The heated water bath of a grill is a box open on its right. You close that side. Behind it are a 1,000 W heating plate, a thermostat and their wires, which need some air but no wash water from above.

Datum: the lower front corner of the box, seen from the right. The box is 331 mm long and 79 mm high. A frame rail crosses the opening: it begins 65 mm behind the front, runs on past the rear, and its top is 31 mm above the datum. The box is pushed in from the front over this rail and mustn't touch it.

Joints to the box must be watertight, since fat and water run down outside. No load beyond a wiping hand. 200 a year.

Air in and water out calls for louvres that open downward. Our punching machine makes them with a standard tool in the same setting as the outline, so the part is one flat piece of 1.5 mm 304 that needs no folding. Its edges meet the box's walls and top flush, where they can be seal welded.

Four louvres, each 52 × 14 mm and 6 mm high, are spaced 69 mm apart along the side. Their centres are 51 mm above the datum, so they stay clear of both the welded top edge and the cut-out.

The rail decides the outline. From 63.5 mm behind the front, the lower edge steps up to 32.6 mm, which leaves 1.5 mm to the rail in front and above. Ahead of the rail the side runs full height and hides the heater's room from the operator.

CAD program (CadQuery, mm):

```python
"""Bath side, in the grill's own frame: x to the right, y to the rear, z up.

The datum, the lower front corner of the box, lies at y = -375, z = 37; the side's outer face is at x = 288.5.
"""

import cadquery as cq

SHEET = 1.52
TUBE = 38.1
FRAME_FRONT = -310
FOOT_H = 30
BASE_TOP = FOOT_H + TUBE
BEAM_FRONT = -44
BATH_X = (-247, 288.5)
BATH_Y = (-375, BEAM_FRONT)
BATH_Z = (37, 116)
BATH_LOUVRE, BATH_LOUVRE_Y, BATH_LOUVRE_Z = (52, 14, 6), (-317, -248, -179, -110), 88


def louvre(part, at, size, t):
    """A punched louvre on the face that `at` lies in: open along its lower side."""
    length, width, high = size
    a, b = length / 2, width / 2

    hood = (
        cq.Workplane("XY")
        .polyline([(0, -a), (0, a), (high, a - high), (high, high - a)])
        .close()
        .extrude(b, both=True)
    )
    slope = cq.Workplane("XZ").polyline([(0, -b), (high, -b), (0, b)]).close().extrude(a, both=True)
    hood = hood.intersect(slope).translate(at)

    return part.union(hood).cut(hood.translate((-t, 0, 0)))


BATH_SIDE_X, BATH_NOTCH = (BATH_X[1] - SHEET, BATH_X[1]), (FRAME_FRONT - 1.5, BASE_TOP + 1.5)  # the notch clears the right base rail
louvres = True

(front, rear), (low, top), notch = BATH_Y, BATH_Z, BATH_NOTCH
part = (
    cq.Workplane("YZ", origin=(BATH_SIDE_X[0], 0, 0))
    .polyline([(front, low), (notch[0], low), notch, (rear, notch[1]), (rear, top), (front, top)])
    .close()
    .extrude(SHEET)
)
if louvres:
    for y in BATH_LOUVRE_Y:
        part = louvre(part, (BATH_X[1], y, BATH_LOUVRE_Z), BATH_LOUVRE, SHEET)

result = part
```
